Along the left leg of a hip exoskeleton, this strut carries a push of up to 53 N, forward or backward, from a hinge beside the hip to a pad on the front of the thigh. From the hip axis at the drive's inboard face, it lies on a flat plate whose outer face is 9.5 mm outboard, held by four M4 screws 80 and 101 mm down, 8 mm to each side. Its other end, 79 mm forward, 322 mm down and 67 mm inboard, faces forward and carries a pivot: an 8 mm stem on a cross pin 3.5 mm in front of the sheet's middle, which must tilt 20° up and down and stop there, under a cap held by two 2.2 mm screws 14 mm to each side. The padded thigh fills a cylinder of 72 mm radius about a vertical line 8 mm back and 67 mm inboard. 5,000 a year are needed, for outdoor use.

The strut must turn from the side of the leg to its front, so a flat strip is twisted through 90° on the way down. At the top it stands edge-on to the push, where the bending is greatest: 53 N × 221 mm = 11.7 N m on 32 × 3 mm, less two 4.5 mm screw holes, is 29 MPa.

The pad's offset of 78 mm twists the straight top with 4.1 N m, which makes 3 × 4,100 / (32 × 3²) = 43 MPa. The 28 mm waist, some 65 mm above the pivot and 66 mm outboard of it, is already turned by about 37°, and there the push bends the strip across its flat: 53 N × 73 mm = 3.9 N m. That makes 6 × 3,900 / (28 × 3²) = 93 MPa in a plain strip and about 120 MPa on the crest of the bead, half the 240 MPa at which 6061-T6 yields. It is more than the 97 MPa or so that the alloy bears for 500 million reversals. The rated 6 N m push with 19 N, which makes 43 MPa, but they are only what the motor's heat allows on average, and each stride can call for the peak. At 120 MPa the alloy lasts a few million reversals, and 5,000 strides a day make 1.8 million a year. So the strut as drawn bears the peak push, but not for good: the waist must stay 32 mm wide, and the bead must fade out between 146 and 211 mm below the hip axis, which leaves 6 × 3,900 / (32 × 3²) = 81 MPa. The sheet is pressed in the soft T4 temper and then aged.

A bead 11 mm wide and 1.8 mm high stiffens the upper run against flexing out of its plane, and fades out before the tip. The tip widens to a 41 mm disc for the pivot's cap. Its window is 8.6 mm wide and 12.2 mm high, and its upper and lower edges meet the stem at 20° of tilt.

The model, in build123d:

```python
"""Left thigh strut, in the hip's frame: from the hip axis at the drive's inboard face, x back, y up, z outboard."""

import functools
import math
from build123d import *

HIP_HEIGHT, HIP_HALF = 381, 184  # the hip axis, and each housing's inboard face from the middle
THIGH_HALF, THIGH_HEIGHT, TIP_X = 117, 59, -79  # the thigh plate's pivot
TILT = 20
CLAMP_ROWS = (-80, -101)
CLAMP_PITCH = 16
STRUT_W, STRUT_T, STRUT_IN, STRUT_TOP, BEAD_W, BEAD_H = 32, 3, 9.5, -71.5, 11, 1.8
STRUT_LINE = [(0, -146, 11, 0), (-3.5, -181, 11, 2), (-17, -211, 10, 9), (-38.5, -241, 5.5, 24), (-62, -271, -8, 50), (-75, -298, -33, 77)]
STRUT_WAIST, TIP_D, TIP_FLAT, TIP_SLOPE = 28, 41, 15, 56
TILT_PIN_D = 4
TILT_Z = STRUT_T / 2 + TILT_PIN_D / 2
PIVOT_SCREW_X = 14
STEM_D = 8


def polar(radius, angle):
    return radius * math.cos(math.radians(angle)), radius * math.sin(math.radians(angle))


def tan(angle):
    return math.tan(math.radians(angle))


def rounded_wire(corners, closed=True):
    """Straight lines through corners (x, y) or (x, y, radius)."""
    points, turns = [Vector(*c[:2]) for c in corners], []
    for k, (p, corner) in enumerate(zip(points, corners)):
        if len(corner) < 3 or not corner[2]:
            turns.append([p])
            continue
        back, on = (points[k - 1] - p).normalized(), (points[(k + 1) % len(points)] - p).normalized()
        half = math.radians(back.get_angle(on)) / 2
        leg = corner[2] / math.tan(half)
        turns.append([p + back * leg, p + (back + on).normalized() * corner[2] * (1 / math.sin(half) - 1), p + on * leg])
    lines = [Edge.make_line(a[-1], b[0]) for a, b in zip(turns, turns[1:] + turns[:closed]) if (a[-1] - b[0]).length > 1e-5]
    return Wire(lines + [Edge.make_three_point_arc(*turn) for turn in turns if len(turn) == 3])


def rounded_face(corners):
    face = Face(rounded_wire(corners))
    return face if face.normal_at().Z > 0 else -face


def slab(width, height, radius=0.0, at=(0, 0)):
    return rounded_face([(at[0] + i * width / 2, at[1] + j * height / 2, radius) for i, j in ((-1, -1), (1, -1), (1, 1), (-1, 1))])


def prism(face, start, end, draft=0.0, plane=Plane.XY):
    """A face raised from one level to another; with draft it narrows on the way."""
    with BuildPart() as raised:
        base = plane * Pos(0, 0, start) * (face if end > start else -face)
        extrude(base, amount=abs(end - start), dir=base.normal_at(), taper=draft)
    return raised.part


def pegs(places, d, start, end, draft=0.0, plane=Plane.XY):
    """Round bosses or holes, d across at the start, that narrow by the draft toward their end."""
    top, frames = d / 2 - abs(end - start) * tan(draft), [plane * Pos(x, y, start) * Rot(180 * (end < start), 0, 0) for x, y in places]
    return [frame * (Solid.make_cone(d / 2, top, abs(end - start)) if draft else Solid.make_cylinder(d / 2, abs(end - start))) for frame in frames]


def span_faces(sections):
    rails = [Edge.make_spline(list(rail), parameters=list(range(len(rail)))) for rail in zip(*sections)]
    return [Face.make_surface_from_curves(a, b) for a, b in zip(rails, rails[1:] + rails[:1])]


def loft_spans(spans, closed=False):
    """A loft along rails through the corners of its sections, span by span."""
    faces = [face for sections in spans for face in span_faces(sections)]
    ends = [] if closed else [Face(Wire.make_polygon(section)) for section in (spans[0][0], spans[-1][-1])]
    return Solid(Shell(faces + ends)).fix()


def clamp_screws():
    return [(way * CLAMP_PITCH / 2, row) for row in CLAMP_ROWS for way in (-1, 1)]


def tip_plane():
    """The left strut's tip in the hip's frame: x across, y up, z forward."""
    return Plane((TIP_X, THIGH_HEIGHT - HIP_HEIGHT, THIGH_HALF - HIP_HALF), x_dir=(0, 0, 1), z_dir=(-1, 0, 0))


@functools.cache
def strut_stations(past=0.0):
    """Spans of stations down the left strut: each a frame, a width and the bead's height."""
    down, away = Vector(0, -1, 0), Vector(0, *polar(-1, TIP_SLOPE))
    top, tip = Vector(0, STRUT_TOP, STRUT_IN + STRUT_T / 2), tip_plane().origin
    points = [Vector(*row[:3]) for row in STRUT_LINE] + [tip - away * TIP_FLAT]
    twists = [row[3] for row in STRUT_LINE] + [90]
    line = Edge.make_spline(points, tangents=[down, away])
    twist = Edge.make_spline([Vector(t, 0, 0) + Vector(0, p.Y, 0) * 10 for t, p in zip(twists, points)], tangents=[down, down])
    turns = [twist.position_at(k / 200) for k in range(201)]

    def station(point, way, angle, share):
        lean = Vector(-math.sin(math.radians(angle)), 0, math.cos(math.radians(angle)))
        frame = Plane(point, x_dir=lean.cross(way), z_dir=lean - way * lean.dot(way))
        ease = lambda start, end: (1 - math.cos(math.pi * min(max((share - start) / (end - start), 0), 1))) / 2
        return frame.location, STRUT_W + (STRUT_WAIST - STRUT_W) * ease(0.1, 0.55) + (TIP_D - STRUT_WAIST) * ease(0.65, 1), BEAD_H * (1 - ease(0.55, 0.85))

    def twist_at(y):
        a, b = next(((a, b) for a, b in zip(turns, turns[1:]) if b.Y <= 10 * y), turns[-2:])
        return a.X + (b.X - a.X) * (10 * y - a.Y) / (b.Y - a.Y)

    bent = [station(line @ (k / 24), line % (k / 24), twist_at((line @ (k / 24)).Y), k / 24) for k in range(25)]
    return [[station(top - down * past, down, 0, 0), bent[0]], bent, [bent[-1], station(tip + away * (TIP_D / 2 + 1 + past), away, 90, 1)]]


def strut_face(width, bead, level):
    """Points across the strut, at a level from the middle of its sheet. The bead's crest and feet share one radius, which keeps each as gentle as it can be."""
    step, at, points = math.atan(2 * bead / BEAD_W), Vector(-BEAD_W / 2, 0, 0), []
    leans, chord = [step * k for k in (0, 1, 2, 1, 0, -1, -2, -1, 0)], BEAD_W / 4 / (math.cos(step / 2) + math.cos(3 * step / 2))
    for lean, following in zip(leans, [*leans[1:], 0]):
        points.append(at + Vector(-math.sin(lean), 0, math.cos(lean)) * level)
        at += Vector(math.cos((lean + following) / 2), 0, math.sin((lean + following) / 2)) * chord
    return [Vector(-width / 2, 0, level), *points, Vector(width / 2, 0, level)]


def strut_section(frame, width, bead):
    """The edges are trimmed from the side and from the front, which leaves them crowned in the twist."""
    plane, half = Plane(frame), STRUT_T / 2
    leans = [way.dot(plane.x_dir) / max(way.dot(plane.z_dir), 1e-6) for way in (Vector(0, 0, 1), Vector(-1, 0, 0))]
    a, b = (max(abs(lean), 0.05) for lean in leans)
    crown, level = max(STRUT_T * a * b / (a + b) - 0.1, 0), min(max(half * (a - b) / (a + b), 0.3 - half), half - 0.3)
    edge = Vector(width / 2 + crown, 0, level * math.copysign(1, leans[1]))
    return [*strut_face(width, bead, half), edge, *strut_face(width, bead, -half)[::-1], -edge]


def strut_loft(section, past=0.0):
    return loft_spans([[[(frame * Pos(p)).position for p in section(frame, width, bead)] for frame, width, bead in span] for span in strut_stations(past)])


def tilt_window():
    """The window in the strut's tip; its upper and lower edge stop the tilt."""
    half = STEM_D / 2 / math.cos(math.radians(TILT)) + (TILT_Z + STRUT_T / 2) * tan(TILT)
    return [(-4.3, -half, 1.5), (4.3, -half, 1.5), (4.3, half, 1.5), (-4.3, half, 1.5)]


def pivot_screws():
    return [(-PIVOT_SCREW_X, 0), (PIVOT_SCREW_X, 0)]


@functools.cache
def make_left_thigh_strut():
    tip = tip_plane()
    with BuildSketch() as end:
        Rectangle(60, 30, align=(Align.CENTER, Align.MAX), rotation=-TIP_SLOPE)
        Circle(TIP_D / 2 + 0.05, mode=Mode.SUBTRACT)
    with BuildSketch() as shoulders:
        add(slab(STRUT_W + 4, 8, at=(0, STRUT_TOP)))
        add(slab(STRUT_W + 0.1, 20, 3.5, (0, STRUT_TOP - 9.95)), mode=Mode.SUBTRACT)
    with BuildPart() as strut:
        add(strut_loft(strut_section))
        add([prism(end.sketch.face(), -5, 5, plane=tip), prism(shoulders.sketch.face(), 0, 20)], mode=Mode.SUBTRACT)
        add(pegs(clamp_screws(), 4.5, 0, 20), mode=Mode.SUBTRACT)
        add([prism(rounded_face(tilt_window()), -5, 5, plane=tip), *pegs(pivot_screws(), 2.6, -5, 5, plane=tip)], mode=Mode.SUBTRACT)
    return strut.part


result = make_left_thigh_strut()
```
